On a tracked mower the rear idler's axle sits in a 35 mm square slide, and this part guides that slide while a screw ahead of it sets the track's tension. Measured forward from the axle in its normal place, the slide reaches 312 mm, a 30 mm square frame arm meets the guide's inner side at 137 mm, an M8 screw, in a DIN 929 weld nut on the guide's outer face, acts on the slide from the outer side at 150 mm to take out its play, and the tension screw's bracket begins at 380 mm; the slide moves 40 mm forward and 10 mm back, the idler wheels are 104 mm in diameter, and the track's guides pass 34 mm above the slide's axis. The track presses the axle down with 640 N, mud and water are constant, and the year's need is 200.

A square slide wants a square guide, so this is precision tube, 40 × 40 × 2 mm in S235. Its 36 mm inside leaves the slide 0.5 mm a side. The inner seam is removed, since it would foul the slide.

The tube is sawn to 175 mm and lies from 120 to 295 mm ahead of the axle. With the slide fully back, its front end is still at 302 mm, so it always fills the guide. With the slide fully forward, the idler wheels reach 92 mm and stay 28 mm clear. The length also keeps the reactions down: at full reach the rear mouth carries 640 × (130 + 175) / 175 = 1,115 N.

One 11 mm hole, 30 mm from the rear end and in the outer wall only, passes the clamp screw and takes the centring collar of its weld nut. The collar is 10.5 mm across, so on the usual 9 mm clearance hole for M8, 1.5 mm too small for it, the nut would stand off the wall. The screw presses the slide against the opposite wall, where the frame arm backs it.

The part in build123d (millimetres):

```python
"""Sleeve. Sleeve and slide are precision tube EN 10305-5, the sleeve with its inner seam removed; a screw clamps out their play.
Origin in the middle of the rear end, z forward, x outward; SLEEVE_Y and CLAMP_Y count forward from a point 455 ahead of the idler's axle."""

from build123d import *

BEAM = 40
WALL = 2
TUBE_R = 4
CLAMP_HOLE = 11  # takes the 10.5 collar of the clamp screw's weld nut
VENT = 3  # lets the weld gas out of closed tubes
SLEEVE_Y = (-335, -160)
CLAMP_Y = -305
BASE = (Align.CENTER, Align.CENTER, Align.MIN)


def square_tube(size, length, holes=(), vent=False):
    """Along Z from 0; holes (z, diameter) go across in X."""
    with BuildPart() as piece:
        with BuildSketch():
            RectangleRounded(size, size, TUBE_R)
            RectangleRounded(size - 2 * WALL, size - 2 * WALL, TUBE_R - WALL, mode=Mode.SUBTRACT)
        extrude(amount=length)
        for z, d in holes:
            with Locations(Pos(0, 0, z) * Rot(0, 90, 0)):
                Cylinder(d / 2, size, mode=Mode.SUBTRACT)
        if vent:
            with Locations(Pos(0, 0, length / 2) * Rot(0, 90, 0)):
                Cylinder(VENT / 2, size, align=BASE, mode=Mode.SUBTRACT)
    return piece.part


with BuildPart() as piece:
    add(square_tube(BEAM, SLEEVE_Y[1] - SLEEVE_Y[0]))
    with Locations(Pos(0, 0, CLAMP_Y - SLEEVE_Y[0]) * Rot(0, 90, 0)):
        Cylinder(CLAMP_HOLE / 2, BEAM, align=BASE, mode=Mode.SUBTRACT)

result = piece.part
```
